A technician changes a 150 W xenon lamp by drawing its cartridge forwards. This plate is the cartridge's frame. Positions are from the arc, in mm.

- Lamp house: a bare, earthed face 31 forward, with an opening 34 wide. The plate must be earthed through it.
- Guide pins: 23.5 to either side, 3.5 up. They are 3.03 thick at the root and thinner beyond. The lamp must return within 0.1 without aligning.
- Captive M4 screws with 6 mm press-in ferrules: 23.5 to either side, 18 up.
- Lower insulator: top face 35 down; M3 screws 20 to either side, 34.3 forward.
- Upper insulator: underside 59 up; M3 screws 20 to either side, 46.5 forward.
- Handle: 5 mm rod with M3 threads in its ends, 25 down and 45 up, on the centre line.
- The lamp's anode, 12 thick, is struck with 20 kV and needs 25 of air to metal.
- 600 a year.

The plate carries the lamp's position from the guide pins to the two insulators, so pin holes, seat and ends must agree. I mill it from 6061 aluminium and leave it bare, because a coating would break the earth path through the seat.

It is 6 mm thick, 56 mm wide and 94 mm high, its ends lying where the insulators sit. One pin gets a 3.1 mm hole. The other gets a slot of the same width, open to the side, so the slot sets the angle and a small error in pin spacing can't jam the cartridge. The play is 3.1 - 3.03 = 0.07 mm.

Beside the pins and screws the plate widens to 59 mm, which leaves 3 mm outside the ferrules. Above and below, its front edges are stepped back to 3 mm.

The upper screws lie well ahead of the plate, so two lugs reach 14 mm forward to take them.

From plate to anode there are 31 - 6 = 25 mm. The handle's screws are countersunk, since raised heads would eat into that.

The part in OpenSCAD (millimetres):

```openscad
// Cartridge plate.

$fn = 96;

eps = 0.01;

// M3 screws
PITCH = 0.5;
CLEAR = 3.4;
SUNK_D = 6.9;

SEAT_Y = -31;
PLATE_Y = -37;
PLATE_Z = [-35, 59];
PLATE_STEP = [26, 3];
EAR_X = 23.5;
EAR_Z = [-4, 28];
THUMB_Z = 18;
PIN_Z = 3.5;
FERRULE_D = 6;
PIN_FIT = 3.1;
LUG_Y = -51;
UPPER_SCREWS = [[-20, -46.5], [20, -46.5]];
LOWER_SCREWS = [[-20, -34.3], [20, -34.3]];
HANDLE_Z = [-25, 45];

low = PLATE_Z[0];
high = PLATE_Z[1];
plate_t = SEAT_Y - PLATE_Y;

module block(xs, ys, zs) {
    translate([xs[0], ys[0], zs[0]])
        cube([xs[1] - xs[0], ys[1] - ys[0], zs[1] - zs[0]]);
}

// A hole that goes down from z = 0.
module bore(d, depth) {
    translate([0, 0, -depth])
        cylinder(d = d, h = depth + eps);
}

// A blind thread, with the tap drill three pitches deeper.
module tapped(d, depth) {
    bore(d, depth);
    bore(d - PITCH, depth + 3 * PITCH);
}

// A through hole for a flush 90 degree head.
module countersunk(d, head_d, depth) {
    bore(d, depth + eps);
    translate([0, 0, -head_d / 2])
        cylinder(r1 = 0, r2 = head_d / 2 + eps, h = head_d / 2 + eps);
}

// An XZ profile that is drawn from y = back to y = front.
module forward(back, front) {
    translate([0, back, 0])
        rotate([90, 0, 0])
            linear_extrude(height = back - front)
                children();
}

module outline() {
    difference() {
        union() {
            translate([-28, low])
                square([56, high - low]);
            translate([-29.5, EAR_Z[0]])
                square([59, EAR_Z[1] - EAR_Z[0]]);
        }
        hull()
            for (x = [EAR_X, EAR_X + 6])
                translate([x, PIN_Z])
                    circle(d = PIN_FIT);
    }
}

module lug(xs, zs, r) {
    forward(PLATE_Y + eps, LUG_Y)
        translate([xs[0] + r, zs[0] + r])
            offset(r = r)
                square([xs[1] - xs[0] - 2 * r, zs[1] - zs[0] - 2 * r]);
}

difference() {
    union() {
        difference() {
            forward(SEAT_Y, PLATE_Y)
                outline();
            // steps along the edges
            for (xs = [[-30, -PLATE_STEP[0]], [PLATE_STEP[0], 30]])
                for (zs = [[low - eps, EAR_Z[0]], [EAR_Z[1], high + eps]])
                    block(xs, [PLATE_Y - eps, PLATE_Y + PLATE_STEP[1]], zs);
        }
        for (xs = [[-25, -12.5], [12.5, 25]])
            lug(xs, [high - 8, high], r = 2);
    }

    translate([-EAR_X, PLATE_Y, PIN_Z])
        rotate([90, 0, 0])
            bore(PIN_FIT, plate_t + eps);

    for (x = [-EAR_X, EAR_X])
        translate([x, PLATE_Y, THUMB_Z])
            rotate([90, 0, 0])
                bore(FERRULE_D, plate_t + eps);

    // flush heads keep their distance from the lamp's ends
    for (z = HANDLE_Z)
        translate([0, SEAT_Y, z])
            rotate([-90, 0, 0])
                countersunk(CLEAR, SUNK_D, plate_t);

    for (p = UPPER_SCREWS)
        translate([p[0], p[1], high])
            bore(3, 8 + eps);

    for (p = LOWER_SCREWS)
        translate([p[0], p[1], low])
            rotate([180, 0, 0])
                tapped(3, 6);
}
```
